The boom of a washing robot tilts on a 20 mm pin held between two lugs, whose inner faces lie 54 mm either side of the boom's middle plane. This part joins the boom to that pin: it is fixed in two stainless cheek plates, 5 mm thick with inner faces 43 mm from the same plane and holes cut to suit, and it holds an acetal bush at each end, 23 mm outside and 20 mm long, with a flange 30 mm across and 1.5 mm thick. The lift actuator can load the pin with 6 kN while the boom swings slowly between 24° down and 39° up. The slew drive turns the boom sideways through the same pin, with up to 450 N m. Twenty a year are needed, for daily wash-down.

The two bushes must lie in one line, or the pin will bind. One tube through both cheeks secures that better than two short rings, so the boss is a single piece of stainless 304, which welds to the cheeks. It is faced and drilled first. The 23 mm bore is reamed right through only after welding, because the heat draws it out of round.

It is 104 mm long. With the two bush flanges that makes 107 mm between lugs 108 mm apart, so the boom has 0.5 mm of room on each side. The ends stand 4 mm outside the cheeks and leave a corner for the weld.

The outside is 32 mm, a wall of 4.5 mm. After a 0.5 mm chamfer each end face is still 31 mm across, so the 30 mm flange is backed fully. Each cheek lies over its bush, so the load passes almost straight through the wall. Half of 6 kN on a 20 × 20 mm bush is 7.5 MPa. Slewing loads the bushes more: their middles are 84 mm apart, so 450 N m puts 5.4 kN on each. If both loads peaked together and pulled one way, a bush would carry 8.4 kN, or 21 MPa. Acetal yields at about 60 MPa, so it holds.

The part in CadQuery (millimetres):

```python
"""Pivot boss."""

import cadquery as cq

LUG_Y = 54

BOSS_HALF = LUG_Y - 2
BOSS_PROFILE = [(11.5, -BOSS_HALF), (15.5, -BOSS_HALF), (16, 0.5 - BOSS_HALF), (16, BOSS_HALF - 0.5), (15.5, BOSS_HALF), (11.5, BOSS_HALF)]


def make_pivot_boss():
    return cq.Workplane("XZ").polyline(BOSS_PROFILE).close().revolve(360, (0, 0), (0, 1))


result = make_pivot_boss()
```
